Holds a battery, the fixed end of a cable chain and a home switch beside a beach gantry's end housing. Millimetres from the middle of the battery pocket's block, at its underside: y toward the housing, z up.

- Housing: side wall's outer face at x −6, with M4 threads at y 44 and 58, z 78. The hood lies beyond y 33.3, and beyond x 18.3 above z 89.
- Pack: 26 × 45 × 135, 0.36 kg, upright, lifted out by hand.
- Chain end: 15 wide, seated at z 19, M3 screws from above at (23.7, −37.5) and (25.5, −23.6).
- Switch: hangs under z 0 on two M2 screws at x 20.1, y −86.25 and −95.75; needs ±1 of setting along x.
- Carriage: slides along y with its side at x 34.5, which presses the switch's roller. With its lead it comes as far as y −58.
- A knotted 2 mm cord leaves toward −y at x 11, z 90, and holds up the chain.

Spray and sand. One a year.

Three things need a fixed place at the same corner, so one ASA print carries them all. It stands on its floor, with the pockets upright.

- **Pack:** a pocket with 1.5 mm of play in each direction. The block is 96 mm high, including a 3 mm floor, so 42 mm of the pack stands out to be gripped. The drain in the floor is a slot 5 mm wide across the pocket's full 27.5 mm, which opens into the gap on both sides of the pack. The pack's flat end would cover a 5 mm hole under its middle, and water and sand would stay in.
- **Fixing:** an ear 12 mm thick runs along the outside of the housing's wall. The M4 heads are sunk 5.5 mm.
- **Chain:** a solid seat at z 19 takes two inserts. Its holes follow the slight angle at which the chain arrives.
- **Switch:** a 13 × 7 mm arm reaches out to it. Slots allow the ±1 mm, and the nuts slide in channels on top that stop them turning, so the switch is set from below with one key.
- **Cord:** a narrow second pocket takes the knot behind a 5 mm hole, with its own drain.

The model, in FreeCAD:

```python
"""Battery holder. Pocket for the pack, with a seat for the chain's fixed end and an arm for the home switch. Origin: the middle of its underside."""

import FreeCAD as App
import Part
from FreeCAD import Vector

SWITCH_L = 19.8
SWITCH_PITCH = 9.5
SWITCH_PRESSED = 14.4  # the roller's top above the holes: free at 16.8, it switches at 14.8 and stops at 14
CLEAR = {2: 2.4, 3: 3.4, 4: 4.5, 5: 5.5, 6: 6.6}
INSERT_D = {3: 4, 4: 5}
FLATS = {2: 4, 3: 5.5, 5: 8, 6: 10, 8: 13}
PUSH_FIT = 0.2
BEAM_L = 2000
BEAM_START = 10  # from a housing's outer face
SPAN = BEAM_L + 2 * BEAM_START
HOUSING_W = 166
SIDE_HOLE_Z = 182
CARRIAGE_Y = 542
SLEEVE_S = 85
CHAIN_PITCH = 20
CHAIN_W = 27
CHAIN_Z, CHAIN_X, CHAIN_START = 136.5, -34, 66
CHAIN_FIRST, CHAIN_BEND, CHAIN_STRAIGHT, CHAIN_BOW, CHAIN_BOW_TURN = 7, 8, 8, 63, 0.12  # links in each stretch, and degrees a link in the bow
CHAIN_SCREWS = (14, 28)
CHAIN_SCREW_OFF = 3
CHAIN_FOOT = CHAIN_Z - CHAIN_W / 2
BATTERY_T = 26
BATTERY_W = 45
HOLDER_X, HOLDER_Y, HOLDER_Z, HOLDER_W, HOLDER_L, HOLDER_H, HOLDER_FLOOR = -77, 1936, 104, 36, 66, 96, 3
HOLDER_EAR_L, HOLDER_HOLE_YS, HOLDER_SINK, BATTERY_PLAY, DRAIN_D = 32, (26, 40), 5.5, 1.5, 5
BATTERY_Y = HOLDER_Y + 7
SEAT_X, SEAT_YS = -38, (1880, 1925)  # chain seat
SWITCH_X, SWITCH_Y, SWITCH_SETTING = -SLEEVE_S / 2 - SWITCH_PRESSED, 1845, 1  # the home switch hangs beside the carriage's way
SWITCH_ARM_W, SWITCH_ARM_T, SWITCH_NUT_SUNK = 13, 7, 2
X = Vector(1, 0, 0)
Y = Vector(0, 1, 0)
Z = Vector(0, 0, 1)


def chain_pins():
    """The place of each pin from the carriage on, with +x toward the next one."""
    bend = 180 / CHAIN_BEND
    turns = [0] * (CHAIN_FIRST - 1) + [bend / 2] + [bend] * (CHAIN_BEND - 1) + [bend / 2] + [0] * (CHAIN_STRAIGHT - 1) + [CHAIN_BOW_TURN] * CHAIN_BOW + [0]
    pins = [App.Placement(Vector(CHAIN_X, CARRIAGE_Y + CHAIN_START, CHAIN_Z), App.Rotation(Z, -90))]
    for turn in turns:
        pins.append(pins[-1] * App.Placement(Vector(CHAIN_PITCH, 0, 0), App.Rotation(Z, -turn)))
    return pins


def chain_screws():
    """The screws in the chain's fixed end."""
    end = chain_pins()[-1]
    return [end.multVec(Vector(x, CHAIN_SCREW_OFF, 0)) for x in CHAIN_SCREWS]


def box_on(x, y, z, width, length, height):
    """A box with the middle of its underside at x, y, z."""
    return Part.makeBox(width, length, height, Vector(x - width / 2, y - length / 2, z))


def slot(x, y, travel, width, height):
    """An upright slot along x, with its underside at z = 0."""
    a, r = travel / 2, width / 2
    outline = Part.Wire([
        Part.LineSegment(Vector(x - a, y - r, 0), Vector(x + a, y - r, 0)).toShape(),
        Part.Arc(Vector(x + a, y - r, 0), Vector(x + a + r, y, 0), Vector(x + a, y + r, 0)).toShape(),
        Part.LineSegment(Vector(x + a, y + r, 0), Vector(x - a, y + r, 0)).toShape(),
        Part.Arc(Vector(x - a, y + r, 0), Vector(x - a - r, y, 0), Vector(x - a, y - r, 0)).toShape(),
    ])
    return Part.Face(outline).extrude(Vector(0, 0, height))


STAY_AT = Vector(HOLDER_X + HOLDER_W / 2 - 7, HOLDER_Y - HOLDER_L / 2, HOLDER_Z + HOLDER_H - 6)

origin = Vector(HOLDER_X, HOLDER_Y, HOLDER_Z)
wall_x, seat_h, (seat_from, seat_to) = -HOUSING_W / 2 - HOLDER_X, CHAIN_FOOT - HOLDER_Z, (y - HOLDER_Y for y in SEAT_YS)
switch_x, switch_y, pack_y, knot_y = SWITCH_X - HOLDER_X, SWITCH_Y - HOLDER_Y, BATTERY_Y - HOLDER_Y, 8 - HOLDER_L / 2
seat_x = HOLDER_W / 2 - 4

body = box_on(0, 0, 0, HOLDER_W, HOLDER_L, HOLDER_H)
ear_points = [(0, 0), (0, -2 * HOLDER_EAR_L), (HOLDER_EAR_L, -HOLDER_EAR_L), (HOLDER_EAR_L, 0), (0, 0)]
ear_outline = Part.makePolygon([Vector(-HOLDER_W / 2, HOLDER_L / 2 + y, HOLDER_H + z) for y, z in ear_points])
ear = Part.Face(ear_outline).extrude(Vector(wall_x + HOLDER_W / 2, 0, 0))
seat = Part.makeBox(SEAT_X - HOLDER_X - seat_x, seat_to - seat_from, seat_h, Vector(seat_x, seat_from, 0))
arm_l = seat_from - switch_y + SWITCH_L / 2
arm = Part.makeBox(SWITCH_ARM_W, arm_l, SWITCH_ARM_T, Vector(seat_x, seat_from - arm_l, 0))
holder = body.multiFuse([ear, seat, arm]).removeSplitter()

pocket_w, pocket_l = BATTERY_T + BATTERY_PLAY, BATTERY_W + BATTERY_PLAY
holder = holder.cut(box_on(0, pack_y, HOLDER_FLOOR, pocket_w, pocket_l, HOLDER_H))
rim = [
    e for e in holder.Edges
    if e.CenterOfMass.z > HOLDER_H - 0.01
    and abs(e.CenterOfMass.x) < pocket_w / 2 + 0.01
    and abs(e.CenterOfMass.y - pack_y) < pocket_l / 2 + 0.01
]
holder = holder.makeChamfer(1, rim)

cuts = []
# a second pocket takes the knot of the stay cord
cuts.append(box_on(0, knot_y, HOLDER_FLOOR, HOLDER_W - 6, 11, HOLDER_H))
# the pack's flat end would cover a round drain, so a slot runs out to the gap on both sides of it
cuts.append(box_on(0, pack_y, 0, pocket_w, DRAIN_D, HOLDER_FLOOR))
cuts.append(Part.makeCylinder(DRAIN_D / 2, HOLDER_FLOOR, Vector(0, knot_y, 0)))
cuts.append(Part.makeCylinder(2.5, 4, STAY_AT - origin, Y))
for y in HOLDER_HOLE_YS:
    hole_at = Vector(-HOLDER_W / 2, SPAN - y - HOLDER_Y, SIDE_HOLE_Z - HOLDER_Z)
    cuts.append(Part.makeCylinder(CLEAR[4] / 2, HOLDER_W / 2, hole_at, X))
    cuts.append(Part.makeCylinder(4, HOLDER_SINK, hole_at, X))
for screw in chain_screws():
    cuts.append(Part.makeCylinder(INSERT_D[3] / 2, 7, Vector(screw.x, screw.y, CHAIN_FOOT) - origin, Vector(0, 0, -1)))
# slots, in which the switch is set toward the carriage from below; its nuts slide in channels on top
screws = [(switch_x, switch_y + side * SWITCH_PITCH / 2) for side in (-1, 1)]
for x, y in screws:
    cuts.append(slot(x, y, 2 * SWITCH_SETTING, CLEAR[2], SWITCH_ARM_T))
    cuts.append(box_on(x, y, SWITCH_ARM_T - SWITCH_NUT_SUNK, FLATS[2] + 1 + 2 * SWITCH_SETTING, FLATS[2] + PUSH_FIT, SWITCH_NUT_SUNK))
for tool in cuts:
    holder = holder.cut(tool)

result = holder.removeSplitter()
Part.show(result)
```
